At the end of each arm a two-part clamp joins tube, motor and speed controller. This is its upper half. Datum: where the rotor's axis crosses the tube's axis; x points outward, heights go up.

- The 50 mm tube comes from inboard and ends at x = −95.
- The lower half brings M5 screws up at x = −172 and −110, 34 mm either side.
- The motor's flat base sits at height 38, on M5 screws from below at x = ±27, 33 mm either side.
- The controller's cover sits at the same height, on M3 screws at x = −179 and −70 (±25 mm) and x = −124 (±32 mm).
- A lamp with a 50 mm spigot closes the end at x = 54, on two M3 screws at x = 51, 12° above the horizontal.

Leads rise from the tube to the controller. Thrust is 370 N upward. No water may stand under the motor. 4,000 a year.

With so many seats on one piece, and 4,000 a year, I die-cast it in A380 and drill and tap only the threads. It leaves the die upward from the split, so all walls and posts taper that way.

The thrust levers on the tube. Even if this half took it alone, the outer pair of clamp screws would carry 370 × 172 / 62 = 1.03 kN about the inner pair, shared by two M5 threads some 13 mm deep.

A half barrel with a 3.5 mm wall surrounds the 50 mm bore. At the tube's entry it thickens to 6 mm beside the split, but under the well it keeps its 3.5 mm. Above it stands a hollow box up to height 38, with open wells that keep the walls thin. Cast holes in four posts let the motor's screws through.

A window, 20 by 24 mm, opens just past the tube's end and lets the leads up. Two slots, 16 mm wide, cross the well under the motor and drain it to the sides.

CAD program (build123d, mm):

```python
"""Pod saddle."""

from functools import cache
from math import atan2, cos, radians, sin, tan
from build123d import *

TUBE_D = 50
POD_FROM, POD_TO, POD_R, POD_HALF, POD_TOP, POD_SPLIT = -184, 54, 28.5, 30, 38, 0.5
TUBE_END = -95
CLAMP_BOLTS = [(x, y) for x in (-172, -110) for y in (-34, 34)]
MOTOR_BOLTS = [(x, y) for x in (-27, 27) for y in (-33, 33)]
LUG_H = 12
ESC_TO = -66
ESC_CORNERS, ESC_EARS, ESC_EAR_D = [(x, y) for x in (-179, -70) for y in (-25, 25)], [(-124, y) for y in (-32, 32)], 8
ESC_SCREWS = ESC_CORNERS + ESC_EARS
WELL_FLOOR, WELL_SLOTS, WELL_SLOT = 16, (-46, 0), 16  # slots drain the well under the motor and let air into it
LAMP_SCREW, LAMP_SCREW_RISE = 51, 12  # along the pod, and degrees above its split
X, Y, Z = Vector(1, 0, 0), Vector(0, 1, 0), Vector(0, 0, 1)
CUT = Mode.SUBTRACT


def outline(points, plane=Plane.XY, grow=0):
    """A face through (u, v) or (u, v, corner radius), offset outward by grow."""
    area = sum(a[0] * b[1] - a[1] * b[0] for a, b in zip(points, [*points[1:], points[0]]))
    points = list(points) if area > 0 else list(points)[::-1]
    corners = []
    for before, here, after in zip([points[-1], *points], points, [*points[1:], points[0]]):
        a, b = (Vector(q[0] - p[0], q[1] - p[1]).normalized() for p, q in ((before, here), (here, after)))
        spot = Vector(here[0], here[1]) + (a + b).cross(Z) * (grow / (1 + a.dot(b)))
        turn = atan2(a.cross(b).Z, a.dot(b))
        if len(here) == 2 or not here[2]:
            corners.append([spot])
            continue
        radius = max(here[2] + (grow if turn > 0 else -grow), 0.6)
        lead = radius * tan(abs(turn) / 2)
        corners.append([spot - a * lead, spot + (b - a).normalized() * (radius / cos(turn / 2) - radius), spot + b * lead])
    edges = []
    for corner, following in zip(corners, [*corners[1:], corners[0]]):
        if len(corner) == 3:
            edges.append(Edge.make_three_point_arc(*corner))
        if (following[0] - corner[-1]).length > 1e-6:
            edges.append(Edge.make_line(corner[-1], following[0]))
    return Face(Wire(edges)).transform_shape(plane.reverse_transform)


def oblong(u0, u1, v0, v1, radius=0):
    return [(u0, v0, radius), (u1, v0, radius), (u1, v1, radius), (u0, v1, radius)]


def section(profile):
    """A half section (radius, z), to be revolved about z."""
    return outline(profile, Plane.XZ)


def facing(at, way):
    """The place whose z axis points along way."""
    return Plane(at, z_dir=way).location


def rod(a, b, d, d_end=None):
    """A round bar from a to b, tapered if it has two diameters."""
    a, b = Vector(a), Vector(b)
    if d_end is None:
        return Solid.make_cylinder(d / 2, (b - a).length, Plane(a, z_dir=b - a))
    return Solid.make_cone(d / 2, d_end / 2, (b - a).length, Plane(a, z_dir=b - a))


def post(at, z0, z1, d, d_end=None):
    return rod((*at, z0), (*at, z1), d, d_end)


def drafted(points, z0, z1, draft, grow=0, plane=Plane.XY):
    """A prism that narrows from z0 to z1 by the draft angle."""
    ends = ((z0, grow), (z1, grow - abs(z1 - z0) * tan(radians(draft))))
    return Solid.make_loft([outline(points, plane.offset(z), g).outer_wire() for z, g in ends], ruled=True)


def hole(at, along, d, depth, **more):
    return {"at": Vector(at), "along": Vector(along).normalized(), "d": d, "depth": depth, **more}


def tapped(at, along, size, depth, through=True):
    """A coarse metric thread of that depth; the drill goes on past it."""
    pitch = {3: 0.5, 4: 0.7, 5: 0.8, 6: 1, 8: 1.25}[size]
    tap_depth = depth + 2.5 * pitch * through
    return hole(at, along, round(size - pitch, 2), tap_depth + 2 * pitch + 0.3 * size, tap=size, tap_depth=tap_depth)


def drill(holes):
    """Cuts a table of holes, with the drill's point, from the part in hand."""
    tools = []
    for h in holes:
        r, depth = h["d"] / 2, h["depth"]
        point = 0 if h.get("angle") == 180 else r / tan(radians(59))
        wide = h.get("tap", h.get("ream", h["d"])) / 2
        side = [(wide, -1)]
        if sink := h.get("countersink"):
            side = [(sink / 2 + 1, -1), (wide, sink / 2 - wide)]
        if wide > r:
            side += [(wide, step := h.get("tap_depth", depth - point - 0.5)), (r, step)]
        profile = [(0, -1), *side, (r, depth - point), (0, depth)]
        tools.append(Solid.revolve(section(profile), 360, Axis.Z).moved(facing(h["at"], h["along"])))
    add(tools, mode=CUT)


def pod_bore():
    return rod((POD_FROM - 2, 0, 0), (POD_TO + 2, 0, 0), TUBE_D)


def pod_bounds(side):
    """What a half of the pod keeps: its side of the split, between ends that have draft."""
    ends = [(POD_FROM, POD_SPLIT), (POD_TO, POD_SPLIT), (POD_TO - 1.2, 60), (POD_FROM + 1.2, 60)]
    return Solid.extrude(outline([(x, side * z) for x, z in ends], Plane.XZ.offset(60)), Y * 120)


def pod_barrel():
    """With a band at the tube's entry and a collar for the lamp."""
    band = POD_R + 2.5
    profile = [(POD_FROM, 0), (POD_FROM, band), (POD_FROM + 24, band), (POD_FROM + 28, POD_R), (POD_TO - 9, POD_R), (POD_TO - 6, band - 0.5),
               (POD_TO, band - 0.5), (POD_TO, 0)]
    return Solid.revolve(outline(profile), 360, Axis.X)


SADDLE_WINDOW = oblong(TUBE_END + 2, ESC_TO - 7, -12, 12, 4)  # the harness rises through it


def saddle_cores():
    """What the lower die forms above the split."""
    return [pod_bore(), drafted(SADDLE_WINDOW, 15, 32, 2),
            *[post(at, 0, POD_TOP + 1, 7, 5.6) for at in MOTOR_BOLTS], *[post(at, 0, LUG_H + 3, 3.8, 2.9) for at in CLAMP_BOLTS],
            *[post(at, 0, 18, 5, 3.8) for at in ESC_EARS]]


@cache
def saddle_casting():
    wells = [oblong(POD_FROM + 3.6, ESC_TO - 1, -POD_HALF + 3.2, POD_HALF - 3.2, 1.5), oblong(ESC_TO + 1, 33, -POD_HALF + 3.6, POD_HALF - 3.6, 3)]
    with BuildPart() as room:
        add([drafted(well, POD_TOP, WELL_FLOOR, 1) for well in wells])
        add([drafted(oblong(x - WELL_SLOT / 2, x + WELL_SLOT / 2, -40, 40), POD_TOP, WELL_FLOOR, 3) for x in WELL_SLOTS])
        add(rod((POD_FROM, 0, 0), (POD_TO, 0, 0), 2 * POD_R), mode=CUT)
        add([drafted(oblong(x - 3.8, x + 3.8, y - 3.8, y + 3.8, 1.5), 15, POD_TOP, 1) for x, y in ESC_CORNERS], mode=CUT)
    with BuildPart() as saddle:
        add(drafted(oblong(POD_FROM + 0.2, 37, -POD_HALF - 0.4, POD_HALF + 0.4, 4), 0, POD_TOP, 1.3))
        add(pod_barrel())
        add([post(at, 0, POD_TOP, 12.6, 11) for at in MOTOR_BOLTS] + [post(at, 0, LUG_H + 2, 12.6, 11.6) for at in CLAMP_BOLTS])
        add([post(at, 0, POD_TOP, ESC_EAR_D + 1.9, ESC_EAR_D + 0.4) for at in ESC_EARS])
        add(pod_bounds(1), mode=Mode.INTERSECT)
        add([*room.part.solids(), *saddle_cores()], mode=CUT)
    return saddle.part


LAMP_WAYS = [Vector(0, s * cos(radians(LAMP_SCREW_RISE)), sin(radians(LAMP_SCREW_RISE))) for s in (-1, 1)]
SADDLE_HOLES = [*[tapped((*at, POD_SPLIT), Z, 5, LUG_H + 2) for at in CLAMP_BOLTS], *[tapped((*at, POD_TOP), -Z, 3, 8, through=False) for at in ESC_SCREWS],
                *[tapped(X * LAMP_SCREW + way * (POD_R + 2), -way, 3, 5.5) for way in LAMP_WAYS]]

with BuildPart() as saddle:
    add(saddle_casting())
    drill(SADDLE_HOLES)

result = saddle.part
```
